Background: the lid of a steel cabinet is a flat sheet about 900 x 450 mm that would dish under a load. A stiffener runs across under its middle.

Requirements, with x from the left wall's inner face:

- It is joined to the underside of the lid, halfway between front and back.
- The walls' inner faces are 898.4 mm apart. It must drop in between them without touching, as it is joined to the lid before the lid goes on.
- A partition stands at x = 499 and holds the lid up there too. The stiffener crosses it in a notch 58 mm wide and 11.4 mm deep, measured from the lid's underside.
- The lid carries 25 kg, which may be spread over the wider span alone.
- 4,000 a year, in a dry office, out of sight.

With only 11.4 mm of depth in the notch, the section has to put its metal at top and bottom. A hat does that and brings its own weld flanges: 32 mm wide at the crown, 54.4 mm over the flanges and 11.2 mm deep.

The worst span is the 499 mm between left wall and partition. 250 N spread over it gives 250 x 500 / 8 = 15.6 Nm. The hat alone has a section modulus of about 210 mm³, so it sees 74 MPa, about half the yield of soft DC01 sheet. The lid welded to it helps further. So 0.8 mm sheet is enough, the same as the lid.

It is laser cut and folded with four bends, spot welded along both flanges and coated with the case. At 890 mm long it leaves about 4 mm to each wall, so the lid can be lowered over them freely.

CAD program (CadQuery, mm):

```python
"""Top stiffener. Its length runs along z, with z = 0 halfway between the walls; its flanges meet the lid at y = 0, and +y points down."""

import cadquery as cq

T = 0.8
LAP = 12
EDGE = 12
HAT_W, HAT_H = 32, EDGE - T  # width at the crown, and depth
TOP_HAT_L = 890


def both_sides(half):
    return [(-x, y) for x, y in reversed(half)] + half


length = TOP_HAT_L

web = HAT_W / 2 - T

inside = both_sides([(web, HAT_H - T), (web, 0), (web + LAP, 0)])
outside = both_sides([(web + T, HAT_H), (web + T, T), (web + LAP, T)])

result = (
    cq.Workplane("XY")
    .polyline(inside + outside[::-1])
    .close()
    .extrude(length / 2, both=True)
    # inner bend radii, then outer
    .edges("|Z exc (<X or >X or <Y or >Y)")
    .fillet(T)
    .edges("(|Z and (<Y or >Y)) exc (<X or >X)")
    .fillet(2 * T)
)
```
